Design the plate that guides a mower's sprung bumper and senses its movement. It closes the front of a box frame whose flange is 169 × 69 mm. From the flange's centre, the frame's screws sit at (±79, −27) and (±79, 26). The bumper slides 8 mm on two steel tubes, 8 mm outside, at (±58, −6.5); a 12 mm washer on each tube's rear end stops it from coming out. Springs of 12.5 mm round the tubes press on the plate with 10 to 35 N each. A knock at one end must be able to swing the bumper by about 2 degrees. Two M8 × 1 switches at (±30, −6.5) look forward at the bumper's magnets. Inside the frame a 12 mm cross shaft, centred at height −17, begins 27 mm behind the plate. At worst a 14 kg mower runs the bumper home at 0.45 m/s; the two 11.4 mm pegs that hold its magnets then land on the plate round the switches, whose faces stay 2.5 mm behind the plate's front. It gets wet and muddy. Yearly need: 20,000.

Sliding guides need length, and the free depth lies behind the plate, so two sleeves reach 17 mm back from a 3 mm plate. With the plate they guide each tube over 20 mm.

Their bores are oblong, 9 mm wide and 8.3 high at the narrow end. The tubes have little play in height, but 1 mm sideways, and that lets the bumper swing when it is hit at one end. The sleeves' rear faces are the washers' stop.

Two shorter bosses, 9 mm long, hold the switches. They are moulded with a 6.6 mm core and are drilled and tapped afterwards, since a fine thread is easier to cut than to unscrew from a mould.

Everything points along one pull, so the plate is injection moulded in PP-GF30. The roots of bosses and pads are rounded by 1 to 1.5 mm. Two hollow pads, 2.5 mm high, and a short rib with a sharp root stand along the lower front edge.

CAD program (build123d, mm):

```python
"""Nose plate. The origin is on the ground under the mower's front axle, and forward is -y:
the flange's centre lies at x = 0, z = 87, and the plate's rear face at y = -137."""

import functools
import math
from build123d import *

def tan(degrees):
    return math.tan(math.radians(degrees))


def both(half):
    """A symmetric outline from its right half."""
    return [*half, *((-p[0], *p[1:]) for p in half[::-1])]


def mirrored(points):
    return [(-p[0], *p[1:]) for p in points[::-1]]


def corners(w, h, x=0, y=0):
    return [(x + w / 2, y - h / 2), (x + w / 2, y + h / 2), (x - w / 2, y + h / 2), (x - w / 2, y - h / 2)]


WALL = 3
CORNER_R = WALL / 2
ROOT_R = 1
BUMPER_Z = 80.5
BUMPER_POST_X = 58
BUMPER_MAGNET_X = 30
CLEAR = 4.6
NOSE_Z = 87
NOSE_Y = -137
NOSE_FLANGE = (169, 69)
NOSE_SCREWS = both([(79, 60), (79, 113)])
NOSE_SLEEVE = 17
NOSE_PAD = [(5, 55), (73, 55), (73, 61), (68, 66), (16, 66)]
FRONT = Plane.XZ  # drawn as seen from the nose: x, height, and forward
CUT = Mode.SUBTRACT


def outline(points, r=0, inset=0, z=0):
    """A closed counter-clockwise outline with round corners (a point's third number, or r), drawn in by inset."""
    bends = []
    for k, point in enumerate(points):
        before, here, after = (Vector(p[0], p[1], z) for p in (points[k - 1], point, points[(k + 1) % len(points)]))
        come, go = (here - before).normalized(), (after - here).normalized()
        turn = math.atan2(come.cross(go).Z, come.dot(go))
        inward = Vector(-come.Y - go.Y, come.X + go.X).normalized()
        here += inward * inset / math.cos(turn / 2)
        radius = point[2] if len(point) > 2 else r
        radius = max(radius - math.copysign(1, turn) * inset, 0.3) if radius else 0
        run = radius * abs(math.tan(turn / 2))
        bends.append((here - come * run, here + inward * math.copysign(radius, turn) * (1 / math.cos(turn / 2) - 1), here + go * run))
    edges = []
    for (start, middle, end), following in zip(bends, bends[1:] + bends[:1]):
        edges += [Edge.make_three_point_arc(start, middle, end)] if (end - start).length > 1e-6 else []
        edges.append(Edge.make_line(end, following[0]))
    return Wire(edges)


def prism(points, r, root, tip, inset=0, draft=1, on=Plane.XY):
    """An outline raised from root to tip; it narrows toward the tip by the draft."""
    return on * Solid.make_loft([outline(points, r, inset, root), outline(points, r, inset + abs(tip - root) * tan(draft), tip)], True)


def post(x, y, d, root, tip, draft=0.7, on=Plane.XY):
    """A round boss or bore of diameter d at its tip, wider toward its root by the draft."""
    base, high = Plane((x, y, root), z_dir=(0, 0, tip - root)), abs(tip - root)
    return on * (Solid.make_cone(d / 2 + high * tan(draft), d / 2, high, base) if draft else Solid.make_cylinder(d / 2, high, base))


def hole(x, y, d, start, end, on=Plane.XY):
    return post(x, y, d, start, end, 0, on)


def pilot(x, y, d, mouth, end, on=Plane.XY):
    """A drafted core hole, of diameter d at its mouth."""
    return post(x, y, d - 2 * abs(end - mouth) * tan(0.7), mouth, end, 0.7, on)


def rib(a, b, thick, root, tip, draft=0.6, on=Plane.XY):
    """A straight rib from a to b, that thick at its tip."""
    side = Vector(b[1] - a[1], a[0] - b[0]).normalized() * thick / 2
    points = [(p[0] + s * side.X, p[1] + s * side.Y) for p, s in ((a, 1), (b, 1), (b, -1), (a, -1))]
    return prism(points, 0, tip, root, 0, -draft, on)


def lying(edges, height, on=Plane.XY):
    """Those of the edges that lie in a plane at that height."""
    return [e for e in edges if all(abs((e @ t - on.origin).dot(on.z_dir) - height) < 0.01 for t in (0, 0.3, 1))]


def rounded(solid, radius, height, on=Plane.XY):
    """The solid with its edges at that height rounded."""
    return solid.fillet(radius, lying(solid.edges(), height, on))


def inside_corners(part, shortest=0):
    """The edges, of that length at least, in which two faces meet in a sharp inside corner."""
    first, found = {}, []
    for face in part.faces():
        for edge in face.edges():
            other = first.setdefault(edge, face)
            if other is not face and edge.length > shortest:
                at = edge @ 0.5
                if face.normal_at(at).cross(other.normal_at(at)).dot(edge % 0.5) < -0.5:
                    found.append(edge)
    return found


@functools.cache
def make_nose_plate():
    back, pads = -NOSE_Y, (NOSE_PAD, mirrored(NOSE_PAD))
    posts, sensors = ([s * x for s in (-1, 1)] for x in (BUMPER_POST_X, BUMPER_MAGNET_X))
    with BuildPart() as plate:
        add(prism(corners(*NOSE_FLANGE, 0, NOSE_Z), 5, back, back + WALL, on=FRONT))
        add([prism(pad, 1, back + WALL, back + WALL + 2.5, 0, 25, FRONT) for pad in pads])
        fillet(inside_corners(plate.part), ROOT_R)
        add([rounded(prism(pad, 4.2, back, back + 2.5, 1.9, 25, FRONT), ROOT_R, back + 2.5, FRONT) for pad in pads], mode=CUT)
        add(rib((0, 56), (0, 69), 2, back + 1, back + WALL + 2.5, on=FRONT))
        add([post(x, BUMPER_Z, 13.4, back, back - NOSE_SLEEVE, on=FRONT) for x in posts] + [post(x, BUMPER_Z, 13.4, back, back - 9, on=FRONT) for x in sensors])
        fillet(inside_corners(plate.part, 40), CORNER_R)
        add([prism(corners(9, 8.3, x, BUMPER_Z), 4.1, back - NOSE_SLEEVE, back + WALL, 0, -0.7, FRONT) for x in posts], mode=CUT)  # oblong, so that a knock at one end can swing the bumper
        add([pilot(x, BUMPER_Z, 6.6, back - 9, back + WALL, FRONT) for x in sensors] + [hole(x, z, CLEAR, 130, 150, FRONT) for x, z in NOSE_SCREWS], mode=CUT)
    return plate.part


result = make_nose_plate()
```
